Under the nose of an automatic screwdriver, a facing pair of sprung jaws catches an M3 x 8 screw (head 5.3 to 6 mm), holds it upright and lets the bit push it through; 600 jaws are needed a year. From the bit's axis and the jaws' lower end, which works 2 mm above the part: the nose body is 11 mm thick, starts 30 mm up and has a 6.5 mm bore; its lug for each jaw is 6 mm wide and 7 mm high, with a 2.7 mm pivot hole 9 mm out and 51 mm up. A 3.8 mm spring, 5.2 mm long in a seat 1.2 mm deep in the body, pushes the tail out with 12 N at 60 mm, and the screw's tip must be in its hole before the jaws part.

Screw, bit and bore share one axis, so the jaw starts as a turned and drilled cone that is milled down to its half.

The mouth is coned from 8 mm to the 6.5 mm bore, so a screw leaving the body meets no ledge. Lower down a 36 degree funnel leads its shank into a 3.1 mm guide. The head stops in the funnel 3.9 to 5.0 mm up, so the tip stands out 4.1 to 3.0 mm. The guide is straight for only 0.5 mm because of the largest heads: an M3 x 8 may be 0.29 mm short, and with a guide of 1.5 mm its tip would end 0.25 mm above the hole as the jaws part. With 0.5 mm the tip is at least 0.7 mm in its hole.

The spring acts 9 mm above the pivot and the head about 47 mm below, which gives a grip of 12 x 9 / 47 = 2.3 N. The bit overcomes that easily. A 6.3 mm window takes the lug, and a pin pressed into a 2.5 mm hole is the hinge. The tail stands 1 mm off the body, enough for 4 degrees, or 3.6 mm at the tip.

Every screw rubs through the tip, so it is hardened, and all is nickel-plated.

The model, in FreeCAD:

```python
"""Nose jaw. Half of a turned cone: a funnel leads the shank into its guide, and the pair hold the screw by its head until the bit pushes it through. The split is milled."""

import math
import FreeCAD as App
import Part
from FreeCAD import Vector


NOSE_T = 11
NOSE_BOTTOM = 30
NOSE_BORE = 6.5
FUNNEL_ANGLE = 36
SHANK_GUIDE = (1.55, 0.5)  # radius and height: low, so that even a short screw's tip is in its hole before the jaws part
FUNNEL_Z = SHANK_GUIDE[1] + (NOSE_BORE / 2 - SHANK_GUIDE[0]) / math.tan(math.radians(FUNNEL_ANGLE / 2))
JAW_W, JAW_PIVOT, JAW_PIN, JAW_SPRING_Z, JAW_TAIL, JAW_GAP = 14, (9, 51), 2.5, 60, 65, 1
JAW_MOUTH, JAW_SHOULDER = 8, NOSE_BOTTOM - 0.5  # a coned mouth takes the screw from the body's bore
THROAT_Z = JAW_SHOULDER - (JAW_MOUTH - NOSE_BORE) / 2 / math.tan(math.radians(FUNNEL_ANGLE / 2))
JAW_LINE = [(SHANK_GUIDE[0], 0), (2.6, 0), (5.5, 5), (5.5, 17), (7.5, 18.5), (13.5, 38), (13.5, JAW_TAIL),
            (JAW_MOUTH / 2, JAW_TAIL), (JAW_MOUTH / 2, JAW_SHOULDER), (NOSE_BORE / 2, THROAT_Z), (NOSE_BORE / 2, FUNNEL_Z), SHANK_GUIDE]
JAW_WINDOW = ((0, JAW_PIVOT[1]), (6.3, 11), 1.6)


def outline(points):
    """A face bounded by a closed polygon."""
    return Part.Face(Part.makePolygon(points + points[:1]))


def turned(line):
    """Revolves an outline of (radius, z) about z."""
    return outline([Vector(r, 0, z) for r, z in line]).revolve(Vector(0, 0, 0), Vector(0, 0, 1), 360)


side = NOSE_T / 2
jaw = turned(JAW_LINE)

half = [(-0.05, 0), (-0.05, JAW_SHOULDER), (-side, JAW_SHOULDER), (-side, JAW_PIVOT[1] - 3), (-side - JAW_GAP, JAW_PIVOT[1] - 3),
        (-side - JAW_GAP, JAW_TAIL), (-20, JAW_TAIL), (-20, 0)]
jaw = jaw.common(outline([Vector(-JAW_W / 2, y, z) for y, z in half]).extrude(Vector(JAW_W, 0, 0)))

(x, z), (width, height), radius = JAW_WINDOW
window = Part.makeBox(width, 20, height, Vector(x - width / 2, -20, z - height / 2))
window = window.makeFillet(radius, [e for e in window.Edges if e.BoundBox.YLength > 19])
pin = Part.makeCylinder(JAW_PIN / 2, JAW_W, Vector(-JAW_W / 2, -JAW_PIVOT[0], JAW_PIVOT[1]), Vector(1, 0, 0))
spring = Part.makeCylinder(4.2 / 2, 3, Vector(0, -side - JAW_GAP, JAW_SPRING_Z), Vector(0, -1, 0))
jaw = jaw.cut(window).cut(pin).cut(spring)

result = jaw.removeSplitter()
Part.show(result)
```
